Holds the worm that turns a camera head. Datum: the wheel's axis on the mounting face; y along the worm, z off the face, mm.

The wheel is 66.3 across between z 14 and 26. The worm's axis is at x 40, z 20; its thread is 20 across. Its 608 bearings (22 x 7) sit at y ±21 to ±28, with a 0.5 shim beyond the one at -y. The motor's plate is screwed to the face at y 28 with M4 at (x 52, z 10) and (52, 30).

The mounting face has a 4 mm pin at (58, -25.5) and M5 threads at (63, -11) and (63, 12). An eccentric with a 7 mm boss on the second must swing the block about the pin, 0.5 each way at the worm; a ring spanner reaches it from +x. Peak wheel torque is 14 N m. Greased, dry. 400 a year.

14 N m at the wheel's 31 mm pitch radius is 450 N along the worm, and about 160 N that pushes it off the wheel. A cradle milled from solid 6061-T6 takes both between two stiff cheeks on a 7 mm floor.

Both bearing seats are bored 22.02 mm from one side in one set-up, so they share an axis. The bore ends at a 2 mm lip with an 18 mm hole, against which shim and bearing rest. The 20 mm worm goes in through the same bore.

The cheeks stand 42 mm apart. Their corners towards the wheel are cut back by 2 x 3 mm and clear its teeth by 0.8 mm with the block swung fully in.

A 4 mm hole takes the pin. The eccentric's boss works in a 9.5 x 7.05 mm slot along y, so it moves the block only across. Beyond x 56 one cheek is cut down to the floor for the spanner.

The screw at (63, -11) is 15.3 mm from the pin, where 0.5 mm at the worm becomes 0.30 mm. Its hole is 6 mm, which leaves 0.5 mm round an M5 and so allows the full swing. The usual 5.5 mm would leave only 0.25 mm, and stop the worm at 0.42 mm each way.

The part in build123d (millimetres):

```python
"""Worm block."""

import math
from build123d import *

CLEAR = {3: 3.4, 4: 4.5, 5: 5.5, 6: 6.6, 8: 9.0}
TIGHT = 0.02
MODULE = 1.25
WHEEL_TEETH = 50
WORM_D = 17.5
WORM_X = (MODULE * WHEEL_TEETH + WORM_D) / 2
WORM_Z = 20
WORM_SPAN = 21
WORM_BEARING = (8, 12.5, 22, 7)  # 608
WORM_SEAT, WORM_SHIM_T = WORM_BEARING[2] + TIGHT, 0.5  # the worm's outer rings slide in, on retaining compound
BLOCK_X, BLOCK_H, BLOCK_FLOOR, BLOCK_SCREWS, BLOCK_PIVOT, DOWEL_D = (26, 70), 34, 7, [(63, -11), (63, 12)], (58, -25.5), 4
BLOCK_RELIEF = (2, 3)  # off the cheeks' corners, which clear the wheel's teeth by 0.8 at full infeed
SPANNER_WAY = (56, 40)
ECCENTRIC_SLOT = (9.5, 7.05)
STEP_PLATE_SCREWS = [(52, 10), (52, 30)]
HIGH = (Align.CENTER, Align.CENTER, Align.MAX)


def frame(origin, z, x=None):
    return Plane(origin, x_dir=x, z_dir=z).location


def spots(points, z=0, on=Plane.XY):
    return [on.location * Pos(x, y, z) for x, y in points]


def mirrored(half):
    """An outline that is symmetric about its first axis, from its upper half."""
    return [*half, *[(p[0], -p[1], *p[2:]) for p in reversed(half)]]


def outline(points, plane=Plane.XY, radius=0):
    """A sketch through corners (u, v) or (u, v, corner radius)."""
    area = sum(a[0] * b[1] - a[1] * b[0] for a, b in zip(points, [*points[1:], points[0]]))
    points = [(*p, radius)[:3] for p in (points if area > 0 else points[::-1])]
    with BuildSketch(plane) as sketch:
        Polygon(*[p[:2] for p in points], align=None)
        for r in sorted({p[2] for p in points} - {0}):
            fillet([v for v in sketch.vertices() if any(p[2] == r and math.dist(p[:2], (v.X, v.Y)) < 1e-5 for p in points)], r)
    return sketch.sketch


def block(xs, ys, zs, radius=0, mode=Mode.ADD):
    extrude(outline([(xs[0], ys[0]), (xs[1], ys[0]), (xs[1], ys[1]), (xs[0], ys[1])], Plane.XY.offset(zs[0]), radius), zs[1] - zs[0], mode=mode)


def holes(places, d, depth):
    """Holes that go down from each place, against its z."""
    with Locations(*places):
        Cylinder(d / 2, depth, align=HIGH, mode=Mode.SUBTRACT)


def seats(places, d, depth, lead=0.5):
    """Bores with a lead-in chamfer."""
    holes(places, d, depth)
    with Locations(*places):
        Cone(d / 2, d / 2 + lead, lead, align=HIGH, mode=Mode.SUBTRACT)


def slots(places, length, width, depth):
    """Round-ended slots that lie along each place's x."""
    with BuildSketch(*places) as sketch:
        SlotOverall(length, width)
    extrude(sketch.sketch, -depth, mode=Mode.SUBTRACT)


outer, shoulder = WORM_SPAN + WORM_BEARING[3], 2 + WORM_SHIM_T
with BuildPart() as cradle:
    block(BLOCK_X, (-outer - shoulder, outer), (0, BLOCK_H))
    gap = mirrored([(BLOCK_X[1], WORM_SPAN), (BLOCK_X[0] + BLOCK_RELIEF[0], WORM_SPAN), (BLOCK_X[0], WORM_SPAN + BLOCK_RELIEF[1])])
    extrude(outline(gap, Plane.XY.offset(BLOCK_FLOOR)), BLOCK_H, mode=Mode.SUBTRACT)
    block((SPANNER_WAY[0], BLOCK_X[1]), (0, outer), (BLOCK_FLOOR, BLOCK_H), mode=Mode.SUBTRACT)
    mouth = frame((WORM_X, outer, WORM_Z), (0, 1, 0))
    seats([mouth], WORM_SEAT, 2 * outer + WORM_SHIM_T)
    holes([mouth], 18, 2 * outer + shoulder)
    holes([frame((x, outer, z), (0, 1, 0)) for x, z in STEP_PLATE_SCREWS], 4, WORM_BEARING[3])
    holes(spots([BLOCK_PIVOT], BLOCK_H), DOWEL_D, BLOCK_H)
    holes(spots(BLOCK_SCREWS[:1], BLOCK_FLOOR), CLEAR[5] + 0.5, BLOCK_FLOOR)  # the block swings by 0.3 each way here
    slots([Pos(*BLOCK_SCREWS[1], BLOCK_FLOOR) * Rot(0, 0, 90)], *ECCENTRIC_SLOT, BLOCK_FLOOR)

result = cradle.part
```
